A control pendant with an emergency stop hangs beside a machine's upright. This bracket joins the two, 200 a year.

The pendant has a flat back strap, square to the upright. Measured out from the upright's outer face, the strap has a 6.6 mm hole at 36.5 mm and a 5.2 mm hole for a 5 mm dowel at 49.5 mm. The upright has two M6 threads, 42 and 70 mm behind the strap's back, in line with the strap's holes.

People hit the stop button hard. Count on 150 N straight toward the strap, 96.5 mm out from the upright and 55 mm to one side of the line of holes. The pendant must not swivel or stay bent. Spatter and dust are normal here.

The blow bends the bracket with 150 N x 93.5 mm = 14 N·m where it turns down along the upright. The weakest place is the first screw hole there: 20 x 6 mm less a 6.6 mm hole gives about 174 MPa. The sideways offset adds some 21 MPa. S355 keeps a good margin and the bracket springs back.

It is laser-cut from 6 mm plate and bent once, with a 10 mm inside radius that the thick plate takes without cracking. Zinc plating protects it.

One leg is 80 mm long, with 6.6 mm holes at 42 and 70 mm for the upright's threads. The other reaches out 57.5 mm under the strap. It has an M6 thread at 36.5 mm and a reamed 5 mm hole at 49.5 mm. One screw alone would let the pendant turn, and the dowel stops that.

CAD program (FreeCAD, mm):

```python
"""Pendant angle, drawn upside down: x = 0 is the upright's outer face, z = 0 the strap's back, and the upright's leg points up."""

import math

import FreeCAD as App
import Part
from FreeCAD import Vector

CLEAR = {4: 4.5, 5: 5.5, 6: 6.6, 8: 9}
SPAN = 495  # between the machine's two uprights
SIDE_T = 10
DOWEL = (5, 12)
PENDANT_AT = (354, -81, 117)
STRAP_W = 20
STRAP_T = 6
STRAP_JOINT = -60
STRAP_DOWEL = -47
ANGLE_R, ANGLE_END, ANGLE_SCREWS = 10, 8, (48, 76)  # the bend's inside radius; the end past the dowel; the screws, from the strap's pendant side, 6 before its back
SIDE_IN = SPAN / 2
SIDE_OUT = SIDE_IN + SIDE_T
ANGLE_REACH, ANGLE_DOWEL = PENDANT_AT[0] + STRAP_JOINT - SIDE_OUT, PENDANT_AT[0] + STRAP_DOWEL - SIDE_OUT
ANGLE_LEG = ANGLE_SCREWS[1] - STRAP_T + STRAP_W / 2

heel = STRAP_T + ANGLE_R
end = ANGLE_DOWEL + ANGLE_END


def point(x, z):
    return Vector(x, -STRAP_W / 2, z)


def bend_middle(radius):
    offset = radius * math.sqrt(0.5)
    return point(heel - offset, heel - offset)


inside = Part.Arc(point(heel, STRAP_T), bend_middle(ANGLE_R), point(STRAP_T, heel)).toShape()
outside = Part.Arc(point(0, heel), bend_middle(heel), point(heel, 0)).toShape()
strap = Part.makePolygon([point(heel, 0), point(end, 0), point(end, STRAP_T), point(heel, STRAP_T)])
leg = Part.makePolygon([point(STRAP_T, heel), point(STRAP_T, ANGLE_LEG), point(0, ANGLE_LEG), point(0, heel)])
section = Part.Wire(strap.Edges + [inside] + leg.Edges + [outside])
angle = Part.Face(section).extrude(Vector(0, STRAP_W, 0))

holes = [
    Part.makeCylinder(6 / 2, STRAP_T + 2, Vector(ANGLE_REACH, 0, -1)),
    Part.makeCylinder(DOWEL[0] / 2, STRAP_T + 2, Vector(ANGLE_DOWEL, 0, -1)),
]
for below in ANGLE_SCREWS:
    holes.append(Part.makeCylinder(CLEAR[6] / 2, STRAP_T + 2, Vector(-1, 0, below - STRAP_T), Vector(1, 0, 0)))

result = angle.cut(holes)
Part.show(result)
```
